The tank of a benchtop chiller holds liquid at -20 °C in a room at 25 °C. Two of these parts, one on the other, insulate its left side.

Datum: the shelf's upper face, on the tank's centre line; y rearward, z up.
- Tank wall: flat steel, from y = -76.2 to 76.2; the wetted area behind it is 150 × 240 mm.
- Foam on the front and rear walls, 20 mm thick, ends flush with this wall's face. Its edges must be covered too.
- The tank's rim overhangs at z = 265.3. No bare strip may remain between shelf and rim.
- A thermostat's pocket, 7.94 mm in diameter, stands 10 mm out of the wall at y = 23, z = 45. A plug with a 9 mm head continues it for another 10 mm and must stay within reach.
- Both layers together: at most 20.5 mm, since wires run outside them.
- Heat leak through the wetted area: at most 4 W.
- Damp air must not form ice inside the material.
- 2,000 a year.

Closed-cell foam keeps damp air out of its pores, where it would freeze against a -20 °C wall. Each sheet is 10 mm thick and two make 20 mm, within the room left by the wires. With a conductivity of 0.04 W/(m K) the wall leaks 0.04 / 0.02 × 0.036 m² × 45 K = 3.2 W.

The sheet is 192.4 mm long, 20 mm more than the wall at either end. It so covers the edges of the front and rear foam. Its height of 265.3 mm fills the space from shelf to rim.

One 10 mm hole serves both layers. In the inner sheet it passes the 7.94 mm pocket, in the outer one the plug's 9 mm head. The two sheets are therefore the same part, and the plug can be drawn without disturbing the foam.

Outline and hole are cut in one stroke by a steel-rule die. The sheets are glued on.

The part in CadQuery (millimetres):

```python
"""Left insulation, drawn lying flat: x is the brief's y (rearward), y is its z (up), and z points to the tank."""

import cadquery as cq

PANEL_T = 1.21
SHELF_Z = 260
TANK_Y = 2
TANK_HALF = 75
TANK_TOP = 526.5
TANK_OUT = TANK_HALF + PANEL_T
FOAM_SHEET = 10
FOAM_LAYERS = 2
FOAM_T = FOAM_LAYERS * FOAM_SHEET
POCKET = (25, 305)

FOAM_H = TANK_TOP - PANEL_T - SHELF_Z


def make_right_insulation():
    return cq.Workplane("XY").box(
        2 * (TANK_OUT + FOAM_T), FOAM_H, FOAM_SHEET, centered=(True, False, False)
    )


result = (
    make_right_insulation()
    .faces(">Z")
    .workplane(origin=(0, 0, 0))
    .pushPoints([(POCKET[0] - TANK_Y, POCKET[1] - SHELF_Z)])
    .hole(FOAM_SHEET)
)
```
